Each driven wheel hangs on a short axle in two 6001 bearings, 12 x 28 x 8. Your part holds them in the chassis wall. Measure along the axle from the robot's middle.

The wall is 2 mm sheet with its inner face at 131 and a 36.3 mm hole; four M4 screws come through it from outside on a 47 mm circle. The axle's collar sets the bearings at 110 to 118 and 129 to 137. A belt pulley ends at 105. The wheel's hub, 24 mm across, starts at 141, and its 16 mm nose reaches in to the outer bearing.

The wheel's 211 N acts at 165, which puts 566 N on the outer bearing and 355 N the other way on the inner one. Side knocks push along the axle in both directions. Dry indoor use; we need 80 a year.

Both bearings must share one axis, so their seats should be bored in one chucking. That makes it a turned part, from 6061 bar.

A 36 mm sleeve from 106 to 140 fits the wall's hole and stays 1 mm clear of pulley and hub. Its wall is 4 mm round the 28 mm bore. A 58 mm flange, 7 mm thick, bears on the wall's inner face and spreads the wheel's moment over the thin sheet. The four M4 threads go through it.

The bore is 0.02 mm under the bearings' size, so the outer rings sit tight. At the wheel's end a lip with a 24 mm hole stops the outer bearing and lets the hub's nose through. At the other end a groove takes a 28 mm circlip behind the inner bearing. Lip and circlip between them take the side knocks. A chamfer leads the bearings in.

CAD program (CadQuery, mm):

```python
"""Bearing housing. z runs along the axle toward the wheel; z = 0 is the housing's inner end, 106 from the robot's middle."""

import cadquery as cq

SHEET = 2  # chassis and brackets
PRESS_FIT = 0.02
BODY_HALF = 133
WALL_X = BODY_HALF - SHEET  # inner face of the side walls
AXLE_STEPS = (82, 105, 118, 129, 136.5, 173)  # inner end, pulley shoulder, collar, end of the journal (inside its bearing), outer end
BEARING_D, BEARING_W = 28, 8
HOUSING_D, HOUSING_FLANGE, HOUSING_PCD, HOUSING_LIP = 36, 58, 47, 24
HOUSING_STEPS = (106, 124, WALL_X, 140)
CIRCLIP = (29.4, 1.3)  # groove for DIN 472 28 x 1.2

HOUSING_GROOVE = AXLE_STEPS[2] - BEARING_W - 0.1 - HOUSING_STEPS[0]  # the circlip's far flank
HOUSING_SEAT = AXLE_STEPS[3] + BEARING_W - HOUSING_STEPS[0]  # the lip that the outer bearing stops on


def flanged_profile(body, flange_d, steps):
    """(radius, z) of a sleeve with a flange and a lead-in at each end."""
    _, collar, face, end = (z - steps[0] for z in steps)
    return [(body / 2 - 0.5, 0), (body / 2, 0.5), (body / 2, collar), (flange_d / 2, collar), (flange_d / 2, face), (body / 2, face), (body / 2, end - 1), (body / 2 - 1, end)]


HOUSING_OUTSIDE = flanged_profile(HOUSING_D, HOUSING_FLANGE, HOUSING_STEPS)
HOUSING_R = (BEARING_D - PRESS_FIT) / 2
HOUSING_INSIDE = [(HOUSING_R + 0.5, 0), (HOUSING_R, 0.5), (HOUSING_R, HOUSING_SEAT), (HOUSING_LIP / 2, HOUSING_SEAT), (HOUSING_LIP / 2, HOUSING_OUTSIDE[-1][1])]

groove = (
    cq.Workplane("XY", origin=(0, 0, HOUSING_GROOVE - CIRCLIP[1]))
    .circle(CIRCLIP[0] / 2)
    .extrude(CIRCLIP[1])
)
screw_holes = (
    cq.Workplane("XY", origin=(0, 0, HOUSING_STEPS[1] - HOUSING_STEPS[0]))
    .polarArray(HOUSING_PCD / 2, 45, 360, 4)
    .circle(4 / 2)
    .extrude(HOUSING_STEPS[2] - HOUSING_STEPS[1])
)

housing = (
    cq.Workplane("XZ")
    .polyline(HOUSING_OUTSIDE + HOUSING_INSIDE[::-1])
    .close()
    .revolve(360, (0, 0, 0), (0, 1, 0))
    .cut(groove)
    .cut(screw_holes)
)

result = housing
```
